Inside a ball nut, this part takes balls out of the screw's groove, over the crest, and back into the groove one lead earlier.

- Datum: screw axis, and the centre of the part's seat.
- Balls: 3.175, centres at radius 16.3, arriving at about 1.5 m/s.
- Screw: right-hand, lead 5, crest at radius 16, root at 14.65.
- Nut: bore radius 16.6; its groove passes 2.5 either side of the datum and runs on, empty, beyond the part.
- Seat: radial hole 10 H7, open to radius 24.9. Below radius 20.5 it widens to a round-ended pocket, 14 around the nut by 10.6 along it.
- It goes in from the bore and must neither turn nor move outward.
- Greased; 24,000 a year.

The balls' way is an S that also rises and falls, which would be slow to mill 24,000 times a year. Moulded in PA6 it comes in one shot, and the plastic runs quietly against steel balls.

The channel lifts a ball by 1.45, so it passes 0.16 above the crest. It is 3.44 wide in the middle and narrows to 3.28 at the mouths, to meet the groove with little step. At each mouth a tongue dips into the screw's groove, about 0.2 clear of its walls, and its banked ramp lifts the ball. A 1.6 wide slot in the roof lets a slide form that ramp.

The 10.1 plug presses into the 10 hole. An oblong foot stops against the pocket's roof, and two wings in the empty grooves set the part in line. The sole, at radius 16.35, clears the screw by 0.35. Foot and wings have draft.

The part in build123d (millimetres):

```python
"""Deflector. Lies on +x. Its wings sit in the idle ends of the two grooves and set it in line; its tongues lift the balls off the screw."""

from math import cos, degrees, pi, radians, sin
from build123d import *

LEAD = 5
BALL_D = 3.175
TRACK_R = 16.3  # to the balls' centres
EDGE = 0.3
SEAT_D = 10
PLUG_D, PLUG_TOP = SEAT_D + 0.1, 23.6  # pressed in from the bore
PLUG_SOLE = 16.35  # just clear of the screw
POCKET_L, POCKET_W, POCKET_TOP = 14, 10.6, 20.5  # each seat widens inside, for the deflector's oblong foot
FOOT_L, FOOT_W, FOOT_TOP, WING_REACH = POCKET_L - 0.2, POCKET_W - 0.4, POCKET_TOP - 0.05, 9
RETURN_HALF, LIFT = 6, 1.45
MOUTH_R, CHANNEL_R = 1.64, 1.72  # the channel narrows toward its mouths, to lie flush with the groove
TONGUE_R, TONGUE_TIP = 1.4, -13  # a tongue runs clear in the screw's groove, from so many degrees before the middle
RAMP_AT, RAMP_RISE, RAMP_BANK = -4, 29, 35  # degrees: where its ramp cuts the balls' centre line, and the slopes along and across
RAMP_W, SLOT_TOP = 1.6, 19.4  # the ramp is moulded through a slot in the roof, half a ball wide
SLOT_END, SLOT_SKEW = 2.2, 42  # where the slot runs out into the roof


def polar(r, angle, z=0):
    return Vector(r * cos(radians(angle)), r * sin(radians(angle)), z)


def on_track(angle, z=0):
    """The plane through the axis at a ball's centre: x outward, y along the nut."""
    return Plane(polar(TRACK_R, angle, z), x_dir=polar(1, angle), z_dir=polar(1, angle - 90))


def track(start, arc, z=0):
    """The helix of the balls' centres that passes angle 0 at height z, from start over arc degrees."""
    rise = LEAD / 360
    return Rot(Z=start) * Edge.make_helix(LEAD, rise * arc, TRACK_R, center=(0, 0, z + rise * start))


def return_path():
    """A ball's way through a deflector at angle 0: it rises out of the screw's groove, crosses the crest and sinks in one lead back."""
    points = []
    for u in (k / 8 for k in range(-8, 9)):
        across = LEAD / 2 * (u + sin(pi * u) / pi)
        points.append(polar(TRACK_R + LIFT * (1 - abs(u) ** 2.5) ** 2, MOUTH * u, LEAD * MOUTH * u / 360 - across))
    return Edge.make_spline(points, [LOADED % 1, LOADED % 0], scale=False)


MOUTH = degrees(RETURN_HALF / TRACK_R)
LOADED = track(MOUTH, 360 - 2 * MOUTH, -LEAD / 2)
RETURN = return_path()


def channel():
    """The room that the balls need in a deflector, open toward the screw."""
    path = Wire([track(-1.3 * MOUTH, 0.3 * MOUTH, LEAD / 2), RETURN, track(MOUTH, 0.3 * MOUTH, -LEAD / 2)])
    with BuildPart(mode=Mode.PRIVATE) as room:
        for t in (k / 24 for k in range(25)):
            with BuildSketch(Plane(path @ t, x_dir=Vector(1, 0, 0).cross(path % t), z_dir=path % t)):
                with BuildLine():
                    roof = CenterArc((0, 0), MOUTH_R + (CHANNEL_R - MOUTH_R) * sin(pi * t) ** 2, 3, 174)
                    Polyline(roof @ 1, roof @ 1 + roof % 1 * BALL_D, roof @ 0 - roof % 0 * BALL_D, roof @ 0)
                make_face()
        loft()
    return room.part


def along_groove(radius, start, end):
    """A rod that follows the upper of a deflector's two grooves."""
    with BuildPart(mode=Mode.PRIVATE) as rod:
        with BuildSketch(on_track(start, LEAD / 2 + LEAD * start / 360)):
            Circle(radius)
        sweep(path=track(start, end - start, LEAD / 2), is_frenet=True)
    return rod.part


RAMP = Plane(on_track(RAMP_AT, LEAD / 2 + LEAD * RAMP_AT / 360).location * Rot(Z=-RAMP_BANK) * Rot(Y=90 - RAMP_RISE))


def ramp_lane():
    """The straight way from a deflector's middle out over a tongue and through the mouth."""
    with BuildPart(mode=Mode.PRIVATE) as lane:
        with BuildSketch(Plane.XZ), Locations((SLOT_TOP, LEAD / 2)):
            Rectangle(2 * BALL_D, RAMP_W, align=(Align.MAX, Align.CENTER))
        extrude(amount=POCKET_L, taper=-0.7)
    return lane.part


ends = (Rot(), Rot(X=180))
wing, tongue = along_groove(BALL_D / 2, 0, 2 * MOUTH), along_groove(TONGUE_R, TONGUE_TIP, MOUTH / 2)
ramp = split(tongue & ramp_lane(), RAMP, Keep.BOTTOM)
slot = split(ramp_lane(), Plane(Location((0, -SLOT_END, LEAD / 2), (90 + SLOT_SKEW, 0, 0))))
with BuildPart() as deflector:
    add([end * wing for end in ends])
    with BuildSketch(Plane.YZ.offset(TRACK_R - 2 * BALL_D)):
        Rectangle(2 * WING_REACH, 2 * SEAT_D)
    extrude(amount=SEAT_D, taper=1, mode=Mode.INTERSECT)
    with BuildSketch(Plane.YZ.offset(FOOT_TOP)):
        SlotOverall(FOOT_L, FOOT_W)
    extrude(amount=-2 * BALL_D, taper=-0.7)
    with BuildSketch(Plane.YZ.offset(PLUG_TOP)):
        Circle(PLUG_D / 2)
    extrude(amount=POCKET_TOP - PLUG_TOP - 1)
    chamfer(deflector.edges().group_by(Axis.X)[-1], EDGE)
    Cylinder(PLUG_SOLE, 2 * SEAT_D, rotation=(0, 0, 180), mode=Mode.SUBTRACT)
    add([end * tongue for end in ends])
    add(channel(), mode=Mode.SUBTRACT)
    add([end * slot for end in ends], mode=Mode.SUBTRACT)
    add([end * ramp for end in ends])

result = deflector.part
```
